This is the bar that a gloved hand holds to push a tool trolley. Its ends sit in two moulded sockets whose section will follow the bar's; their closed ends are 370 mm apart and their mouths 324 mm. The bar's axis lies 68 mm from the trolley's body, and at least 50 mm must stay free behind it. Someone may lean on its middle with 500 N, in any direction. It will be touched with oily hands all day, and 3,000 are needed a year at low cost.

The hand wants girth, while the room behind the bar wants it thin. A flat-sided oval steel tube, 20 mm thick and 35 mm high, gives both: its girth equals that of a 30 mm round bar, and 68 - 10 = 58 mm stay free behind it.

With a 1.5 mm wall the section modulus across the thin way is about 790 mm³. Half a kilonewton in the middle of 324 mm gives 500 x 324 / 4 = 40.5 N·m and so about 51 MPa, well under the 235 MPa yield of S235.

The tube is stock, sawn square to 369.8 mm, which leaves 0.2 mm between the closed ends. It needs no holes, bends or welds, because the sockets hold it and hide its ends. Powder coat protects it from sweat and oil.

The part in CadQuery (millimetres):

```python
"""Handle tube."""

import cadquery as cq

TUBE_W, TUBE_H, TUBE_R, TUBE_WALL = 20, 35, 9, 1.5
BRACKET_D = 26
BRACKET_WALL = 3
HANDLE_Y = 175
TUBE_HALF = HANDLE_Y + BRACKET_D / 2 - BRACKET_WALL - 0.1

bore = (
    cq.Workplane("XZ")
    .rect(TUBE_W - 2 * TUBE_WALL, TUBE_H - 2 * TUBE_WALL)
    .extrude(TUBE_HALF, both=True)
    .edges("|Y")
    .fillet(TUBE_R - TUBE_WALL)
)

result = (
    cq.Workplane("XZ")
    .rect(TUBE_W, TUBE_H)
    .extrude(TUBE_HALF, both=True)
    .edges("|Y")
    .fillet(TUBE_R)
    .cut(bore)
)
```
